Shielding at the top of a disk tray's front needs a springy metal contact with whatever is above: the cage or the next tray.

- It mounts on a flat 0.38 stainless deck and may use 90.2 of its width.
- Hooking edges lie 14.4 apart, front to rear. At the rear there are five slots, each 8.2 wide, at 16.4 pitch. At the front there are six free edges, in the places between those slots and outside the end ones.
- Under the deck there is 0.8 of room.
- The metal above may press it flat, and slides over it from front to rear and back at each swap.
- Contact must be at many points, as the surfaces are not quite flat.
- 200,000 a year, one per tray.

I make this as one arched strip of 0.08 hard stainless 301 from a progressive die, divided into eleven sections at 8.2 pitch. Slits at the crest and nicks at the edges let each section follow the metal above, while webs between them keep it a single piece to handle.

The arch slopes at 16 degrees both ways, so it slides in and out without catching. It stands 1.6 over the deck when free. Pressing the 13 radius crest flat costs 193,000 × 0.08 / 26 = 594 MPa, within what hard 301 stands.

Hooks alternate: five at the rear for the slots and six at the front. The rear ones slide in first; the front ones are then curled under the edge. They reach about 0.5 below the deck when the spring is free. Pressing it flat turns each hook by 16 degrees, so its 2.4 long leg then points 6 degrees down and reaches 0.77, only just inside the 0.8 available.

The model, in FreeCAD:

```python
"""Top spring."""

import FreeCAD as App
import Part
from FreeCAD import Vector
from math import cos, radians, sin

WALL_T = 0.38
SLIT_W, LEAF_TRIM = 0.5, 0.1


class Leaf:
    t = 0.08
    half = 7.2
    slope = 16
    crest = 13
    pitch = 8.2
    sections = 11
    slit = 5
    nick = 1.2
    hook = 0.36
    rise = 10
    sheet = WALL_T
    hooked = (range(0, 11, 2), range(1, 11, 2))


TOP_LEAF = Leaf()


def leaf_runs(leaf):
    """The straight lengths: the flank, the flat between a hook's two bends, and its leg, which ends on the sheet's far face."""
    slope, rise, flat = radians(leaf.slope), radians(leaf.rise), 1.25 * leaf.t
    leg = (leaf.hook * (cos(slope) + cos(rise)) + flat - leaf.sheet) / sin(rise)
    return (leaf.half - leaf.crest * sin(slope)) / cos(slope), flat, leg


def sections(leaf):
    """The middles of a leaf's sections."""
    return [(k - (leaf.sections - 1) / 2) * leaf.pitch for k in range(leaf.sections)]


def polar(centre, radius, angle):
    """The point at a radius and an angle from a centre."""
    return centre + Vector(radius * cos(radians(angle)), 0, radius * sin(radians(angle)))


def arc(centre, radius, start, stop):
    """The arc about a centre from one angle to another."""
    return Part.Arc(
        polar(centre, radius, start),
        polar(centre, radius, (start + stop) / 2),
        polar(centre, radius, stop),
    ).toShape()


def slot(x, y, length, height):
    """An upright slot along X, centred on a point, with its overall length."""
    r = SLIT_W / 2
    s = length / 2 - r
    wire = Part.Wire([
        Part.makeLine(Vector(-s, -r, 0), Vector(s, -r, 0)),
        Part.Arc(Vector(s, -r, 0), Vector(s + r, 0, 0), Vector(s, r, 0)).toShape(),
        Part.makeLine(Vector(s, r, 0), Vector(-s, r, 0)),
        Part.Arc(Vector(-s, r, 0), Vector(-s - r, 0, 0), Vector(-s, -r, 0)).toShape(),
    ])
    return Part.Face(wire).extrude(Vector(0, 0, height)).translated(Vector(x, y, 0))


leaf = TOP_LEAF

straight, flat, leg = leaf_runs(leaf)
rise = straight * sin(radians(leaf.slope)) + leaf.crest * (1 - cos(radians(leaf.slope)))
length = leaf.pitch * leaf.sections

# centres of the three bends, and the angles at which they end
crest = Vector(0, -length / 2, rise - leaf.crest)
knee = polar(polar(crest, leaf.crest - leaf.hook, 90 - leaf.slope), straight, -leaf.slope)
hook = knee - Vector(0, 0, flat)
bend, end = 90 - leaf.slope, -(90 + leaf.rise)
inner, outer = leaf.hook, leaf.hook + leaf.t

outer_tip = polar(polar(hook, outer, end), leg, 180 - leaf.rise)
inner_tip = polar(polar(hook, inner, end), leg, 180 - leaf.rise)
profile = Part.Wire([
    arc(crest, leaf.crest + leaf.t, 90, bend),
    Part.makeLine(polar(crest, leaf.crest + leaf.t, bend), polar(knee, outer, bend)),
    arc(knee, outer, bend, 0),
    Part.makeLine(polar(knee, outer, 0), polar(hook, outer, 0)),
    arc(hook, outer, 0, end),
    Part.makeLine(polar(hook, outer, end), outer_tip),
    Part.makeLine(outer_tip, inner_tip),
    Part.makeLine(inner_tip, polar(hook, inner, end)),
    arc(hook, inner, end, 0),
    Part.makeLine(polar(hook, inner, 0), polar(knee, inner, 0)),
    arc(knee, inner, 0, bend),
    Part.makeLine(polar(knee, inner, bend), polar(crest, leaf.crest, bend)),
    arc(crest, leaf.crest, bend, 90),
    Part.makeLine(polar(crest, leaf.crest, 90), polar(crest, leaf.crest + leaf.t, 90)),
])
half = Part.Face(profile).extrude(Vector(0, length, 0))
spring = half.fuse(half.mirror(Vector(0, 0, 0), Vector(1, 0, 0))).removeSplitter()

# the sections without a hook end at the trim
trim, seams = leaf.half - LEAF_TRIM, [y + leaf.pitch / 2 for y in sections(leaf)[:-1]]
across = leaf.pitch + SLIT_W
for way, hooked in zip((-1, 1), leaf.hooked):
    ys = [y for k, y in enumerate(sections(leaf)) if k not in hooked]
    beyond = [
        Part.makeBox(trim, across, rise + trim,
                     Vector(way * 1.5 * trim - trim / 2, y - across / 2, -trim))
        for y in ys
    ]
    below = [
        Part.makeBox(2 * trim, across, trim,
                     Vector(way * trim - trim, y - across / 2, -trim))
        for y in ys
    ]
    spring = spring.cut(beyond).cut(below)

# slits and nicks between the sections
slits = [slot(0, y, leaf.slit, rise + 1) for y in seams]
nicks = [slot(way * trim, y, 2 * leaf.nick, rise + 1) for y in seams for way in (-1, 1)]

result = spring.cut(slits).cut(nicks).removeSplitter()
Part.show(result)
```
